- Carries the right shank of an exoskeleton on its knee drive, and guides the shin cuff's bracket.
- Datum: knee axis at the thigh module's inner face; x down the shank, z outward.
- Drive hub: face at z = 17, eight M5 on 50 mm, 30 mm pilot, 4 mm dowel at x = 21.5. Free depth in the module: z = 3 to 18.
- Stops: two pins with 10 mm buffers on an 85 mm circle, 22.5 degrees either side of the thigh's line. Travel: 2 degrees past straight to 112 bent.
- Encoder: a scale 1.5 mm thick, glued round the stop track's inner wall at 35 mm radius; its head, on the thigh's line, reaches in to z = 12.
- Shank channel: 38 × 30 mm, top centre at x = 70, z = 24, leaning 15 degrees inward.
- Cuff bracket: 24 mm wide with a 30 × 4 mm foot; slides fore and aft at x = 114 on z = 46. Locked by an M6 stud and two 3 mm pins 17 mm apart. A 9 mm spring round the stud, 4.5 mm long when locked, pushes the pins back out.
- Load: 1,000 N upward, 131 mm inward of the datum; drive torque 80 N m.
- 60 a year.

The load passes through a thin place: between hub and shank only the depth inside the module is free. The hub disc is 8 mm thick at the back, but toward the shank I thicken it to 13 mm. There the lever is 142 mm, so a neck 49 mm wide sees 142,000 / (49 × 13² / 6) = 103 MPa. At 8 mm it would be about 275 MPa, too much for aluminium that is loaded at every step. An 8 mm radius leads into the body.

It is milled from 7075-T6 plate in two set-ups, then cross-drilled. The dowel holes are reamed through cheeks and channel together, so that the pins line up. The stop track is cut 6 mm deep into the disc and keeps a floor of at least 2 mm, so there is no open slot for a finger.

The channel sits between two 5.5 mm cheeks. Two 6 mm dowels in each, 42 mm apart, take the sideways moment at about 1.7 kN apiece; M6 screws hold it in. On the outside a T-slot with lips nearly 5 mm thick guides the bracket, so its stud needn't resist tipping.

CAD program (build123d, mm):

```python
"""Right knee crank."""

from functools import cache
from math import asin, cos, degrees, hypot, radians, sin, tan
from build123d import *

SIDES = {1: "left", -1: "right"}
KNEE_RANGE = (-2, 112)
CLEAR = {2.5: 2.9, 3: 3.4, 4: 4.5, 5: 5.5, 6: 6.6, 8: 9, 10: 10.2}
SUNK_HEAD = 2.24  # ISO 10642, times d
SLIDE = 0.1
PRESS = 0.02
PEG_D = 4
INDEX_D = 3
LOCK_SPRING_D = 9
FLANGE_Z = (9, 17)
DRUM_D = 94
NECK_Z, NECK_FROM, NECK_R, NECK_BLEND = 4, 2.5, 8, 20  # toward its neck a link's flange is 13 thick, and it runs into the link with a radius
HUB_PILOT = 30
FLANGE_PCD = 50
HUB_DOWEL = [(21.5, 0)]
RING_PCD = 85
PIN_ANGLE = 22.5
BUFFER_D = 10
SCALE_R = 35
OVERRUN = 1
TRACK_FLOOR = 11
TRACK_CORNER = 6.2
SLANT = 15
CHANNEL_TOP = (24, 70)
CHANNEL = (226, 38, 30)
CRANK_X, CRANK_W, CRANK_TOP, CRANK_SLOT, CHEEK_SCREWS = (52, 134), 49, 48, (62, 40), [(7, 4), (44, 6)]
CHEEK_DOWEL, CHEEK_DOWELS = (6, 10), [(15, -7), (56, 3)]  # they carry the leg's sideways moment
STRUT_PLAY = 0.15
STRUT_INDEX_Y = 8.5
BRACKET_FLANGE = (30, 4)
BRACKET_LIPS = 55
BRACKET_WAY = BRACKET_FLANGE[0] + 0.6
SHIN_SPRING_L = 4.5
BRACKET_X = 114
BRACKET_W = 24
BRACKET_SINK = 2
CUT, LOW, CENTRE = Mode.SUBTRACT, (Align.CENTER, Align.CENTER, Align.MIN), ((0, 0),)


def polar(r, angle, x=0):
    return x + r * cos(radians(angle)), r * sin(radians(angle))


def bolt_circle(pcd, count, first=0, x=0):
    return [polar(pcd / 2, first + 360 * k / count, x) for k in range(count)]


def rod(d, z0, z1, spots=CENTRE, on=Plane.XY, mode=Mode.ADD):
    with Locations(*[on.location * Pos(x, y, min(z0, z1)) for x, y in spots]):
        Cylinder(d / 2, abs(z1 - z0), align=LOW, mode=mode)


def bore(d, z0, z1, spots=CENTRE, on=Plane.XY):
    rod(d, z0, z1, spots, on, CUT)


def lead_in(d, z, size, spots=CENTRE, on=Plane.XY):
    """A 45 degree chamfer at the mouth z of a hole, which runs the way of size's sign."""
    with Locations(*[on.location * Pos(x, y, z) * Rot(0 if size > 0 else 180, 0, 0) for x, y in spots]):
        Cone(d / 2 + abs(size), d / 2, abs(size), align=LOW, mode=CUT)


def countersunk(d, z0, z1, spots=CENTRE, on=Plane.XY):
    bore(CLEAR[d], z0, z1, spots, on)
    lead_in(CLEAR[d], z0, (SUNK_HEAD * d - CLEAR[d]) / 2 * (1 if z1 > z0 else -1), spots, on)


def outline(*corners):
    """A sketch through corners (x, y) or (x, y, radius)."""
    points, ends = [Vector(*c[:2]) for c in corners], []
    for k, (p, c) in enumerate(zip(points, corners)):
        a, b, r = (points[k - 1] - p).normalized(), (points[(k + 1) % len(points)] - p).normalized(), c[2] if c[2:] else 0
        half = radians(a.get_angle(b)) / 2
        ends.append((p + a * r / tan(half), p + (a + b).normalized() * (r / sin(half) - r), p + b * r / tan(half)) if r else (p,))
    with BuildSketch() as sketch:
        with BuildLine():
            for before, here in zip(ends[-1:] + ends, ends):
                if (here[0] - before[-1]).length > 1e-6:
                    Line(before[-1], here[0])
                if here[1:]:
                    ThreePointArc(*here)
        make_face()
    return sketch.sketch


def oblong(x0, x1, y0, y1, r=0):
    return outline((x0, y0, r), (x1, y0, r), (x1, y1, r), (x0, y1, r))


def sector(r0, r1, a0, a1, corner=0):
    with BuildSketch() as sketch:
        with BuildLine():
            for r, a in ((r0, a0), (r1, a1)):
                ThreePointArc(polar(r, a0), polar(r, (a0 + a1) / 2), polar(r, a1))
                Line(polar(r0, a), polar(r1, a))
        make_face()
        if corner:
            fillet(sketch.vertices().sort_by_distance((0, 0, 0))[:2], corner)
    return sketch.sketch


def prism(sketch, z0, z1, on=Plane.XY, mode=Mode.ADD):
    extrude(on.offset(min(z0, z1)) * sketch, amount=abs(z1 - z0), dir=on.z_dir, mode=mode)


def pocket(sketch, z0, z1, on=Plane.XY):
    prism(sketch, z0, z1, on, CUT)


FLANGE_SCREWS = bolt_circle(FLANGE_PCD, 8, 22.5)


def flange_screws(ahead):
    """Those in the thin half of a link's flange, and those in the thick half, whose middle lies at the angle ahead."""
    thick = [p for p in FLANGE_SCREWS if Vector(*p).dot(Vector(*polar(1, ahead))) > 0]
    return [p for p in FLANGE_SCREWS if p not in thick], thick


def link_flange(neck, ahead, start, end, first, last):
    """The disc on a drive's hub. Its neck points ahead, meets the link at start and is thick as far as end.
    The module's middle sweeps from first to last, and the stop buffers run in the track."""
    reach, along = PIN_ANGLE + degrees(asin(BUFFER_D / RING_PCD)) + OVERRUN, Rot(0, 0, ahead)
    with BuildSketch() as sketch:
        Circle(DRUM_D / 2)
        add(neck)
        fillet(sketch.vertices().filter_by(lambda v: abs(hypot(v.X, v.Y) - DRUM_D / 2) < 0.01 and abs(v.Y) > 1), NECK_BLEND)
    (low, high), top = FLANGE_Z, FLANGE_Z[1] + NECK_R + 1
    side = outline((-DRUM_D, low), (NECK_FROM, low), (NECK_FROM, NECK_Z), (end, NECK_Z), (end, top), (start, top), (start, high, NECK_R), (-DRUM_D, high))
    prism(sketch.sketch, NECK_Z, top)
    prism(side, -DRUM_D, DRUM_D, Plane(along * Plane.XZ.location), Mode.INTERSECT)
    pocket(sector(SCALE_R, DRUM_D / 2 + 1, first - reach, last + reach, TRACK_CORNER), TRACK_FLOOR, high)
    bore(HUB_PILOT, high - 4, high)
    lead_in(HUB_PILOT, high, -0.5)
    for z, spots in zip((low, NECK_Z), flange_screws(ahead)):
        countersunk(5, z, high, spots)
    bore(PEG_D + 0.1, NECK_Z, high, HUB_DOWEL)


SHIN_PINS = [(side * STRUT_INDEX_Y, 0) for side in SIDES]
ON_CRANK = Pos(CHANNEL_TOP[1], 0, CHANNEL_TOP[0]) * Rot(0, SLANT, 0)  # the shank channel in the crank's frame
CRANK_SCREWS, CRANK_DOWELS = [[tuple((ON_CRANK * Pos(x, 0, z)).position)[::2] for x, z in spots] for spots in (CHEEK_SCREWS, CHEEK_DOWELS)]


@cache
def make_left_knee_crank():
    half, seat, roof = CRANK_W / 2, CRANK_TOP - BRACKET_SINK, CRANK_SLOT[1]
    guide = 2 * BRACKET_X - CRANK_X[1]
    with BuildPart() as part:
        link_flange(oblong(20, CRANK_X[1], -half, half, 4), 0, CRANK_X[0], CRANK_SLOT[0], 180 - KNEE_RANGE[1], 180 - KNEE_RANGE[0])
        prism(oblong(*CRANK_X, -half, half, 4), NECK_Z, CRANK_TOP)
        prism(oblong(guide, CRANK_X[1], -half, half, 4), CRANK_TOP, BRACKET_LIPS)
        pocket(oblong(CRANK_SLOT[0], 199, -CHANNEL[1] / 2, CHANNEL[1] / 2, 5.5), 0, roof)
        pocket(Pos(BRACKET_X, 0) * oblong(-BRACKET_W / 2 - SLIDE, BRACKET_W / 2 + SLIDE, -half, half), seat, BRACKET_LIPS)
        pocket(Pos(BRACKET_X, 0) * oblong(-BRACKET_WAY / 2, BRACKET_WAY / 2, -half, half), seat, seat + BRACKET_FLANGE[1] + STRUT_PLAY)
        pocket(oblong(CRANK_X[0] + 8, guide - 4, -half + 8, half - 8, 6), CRANK_TOP - 4, CRANK_TOP)
        bore(CLEAR[6], roof, seat, [(BRACKET_X, 0)])
        bore(LOCK_SPRING_D + 0.5, roof, roof + SHIN_SPRING_L, [(BRACKET_X, 0)])
        bore(INDEX_D + SLIDE, roof, seat, [(BRACKET_X + x, y) for x, y in SHIN_PINS])
        bore(CLEAR[6], -half, half, CRANK_SCREWS, Plane.XZ)
        bore(CHEEK_DOWEL[0] - PRESS, -half, half, CRANK_DOWELS, Plane.XZ)
    return part.part


piece = make_left_knee_crank()

with BuildPart() as part:
    mirror(piece, about=Plane.XZ)

result = part.part
```
